We drive each finger from a cloth strip on its back, and something has to keep that strip on the finger's first bone. The strip is 28 mm wide and 1.5 mm thick. On the half-curled hand its surface curves at a radius of 62.5 mm, and hard feet sit on it every 18.5 mm. Your piece hangs below the strip, under one such pitch, and is overlocked to both long edges. The seam uses 3 mm of each edge.

Leave about 70 mm round the inside between the seams. The next piece of cloth begins 10 mm beyond the front foot's centre. When the finger is pulled straight, the strip lifts off it with about 3 N. It's worn on bare skin. Three fingers use it: 90,000 pieces a year.

The band only has to keep the strip from lifting, so soft 1.5 mm neoprene is enough. It is die-cut flat and curved into a trough 23 mm wide outside and 20 mm inside.

It is cut 23 mm deep. The overlock turns 3 mm outward, so it is worn 20 mm deep, and about 71 mm is left round the inside together with the strip.

Along the strip it is 35 mm long: one pitch plus 8 mm at each end, which stops 2 mm short of the next cloth. A curled finger is shorter on the palm side, so the band narrows to about 20 mm there and doesn't bunch up in the crease.

Of the 3 N of lift each side carries half: 1.5 N over 20 x 1.5 mm is 0.05 MPa, a stretch of about 4%.

The part in CadQuery (millimetres):

```python
"""Finger band, lying on its side: x runs toward the fingertip from the rear end of the palm side, y toward the palm from where the bottom begins to curve, and z across the finger. The open side, which is sewn to the strip, faces -y."""

import math
import cadquery as cq

BLUE_T = 1.5
GROUP = 9
BAND = 7
CURL, PIVOT = 17, 9  # degrees from one foot to the next, as worn; the axes of the wearer's joints lie this far under the skin
SEAM, POCKET_W, MOUTH_TURN, MOUTH_SLANT = 3, 23, 7.5, 1
POCKET_DEPTH = 20 + SEAM

SKIN_R = PIVOT + (GROUP + BAND) / 2 / math.tan(math.radians(CURL / 2))  # the back of the half-curled digit


def on_skin(turn):
    """The place on the back of a digit that lies so many degrees past the centre of a foot."""
    return (
        cq.Location((0, 0, -SKIN_R))
        * cq.Location((0, 0, 0), (0, 1, 0), turn)
        * cq.Location((0, 0, SKIN_R))
    )


def under(place, x, depth):
    return cq.Vector(*(place * cq.Location((x, 0, -depth))).toTuple()[0])


# The side view, from just behind the first foot to just beyond the last
first, last, steps = -MOUTH_TURN, CURL + MOUTH_TURN, 8
seam = [on_skin(first + (last - first) * k / steps) for k in range(steps + 1)]
corners = [
    under(seam[0], MOUTH_SLANT, POCKET_DEPTH),
    *[under(place, 0, 0) for place in seam],
    under(seam[-1], -MOUTH_SLANT, POCKET_DEPTH),
]
along = (corners[-1] - corners[0]).normalized()
palm = cq.Plane(origin=corners[0], xDir=along, normal=cq.Vector(along.z, 0, -along.x))
side = [(p.x, -p.z) for p in map(palm.toLocalCoords, corners)]  # way along the palm side, height above it

radius, middle = POCKET_W / 2, (POCKET_W - BLUE_T) / 2


def mouth(low, high, h):
    """Where the slanting end from low to high is at height h."""
    return low[0] + (high[0] - low[0]) * (h - low[1]) / (high[1] - low[1])


def section(angle):
    """The cloth's cross-section so many radians round the bottom."""
    h = radius - middle * math.sin(angle)
    rear, front = mouth(side[0], side[1], h), mouth(side[-1], side[-2], h)
    points = [
        cq.Vector(x, r * math.sin(angle), r * math.cos(angle) - radius)
        for x, r in (
            (rear, radius - BLUE_T),
            (front, radius - BLUE_T),
            (front, radius),
            (rear, radius),
        )
    ]
    return cq.Wire.makePolygon(points, close=True)


# Round the bottom
bottom = cq.Solid.makeLoft([section(math.pi * k / 16) for k in range(17)])

# The flat sides, up to the seam
flat = [
    (mouth(side[0], side[1], radius), 0),
    *[(x, radius - h) for x, h in side[1:-1]],
    (mouth(side[-1], side[-2], radius), 0),
]
near = cq.Workplane("XY", origin=(0, 0, -BLUE_T)).polyline(flat).close().extrude(BLUE_T)
far = cq.Workplane("XY", origin=(0, 0, -POCKET_W)).polyline(flat).close().extrude(BLUE_T)

result = cq.Workplane(obj=bottom).union(near).union(far)
```
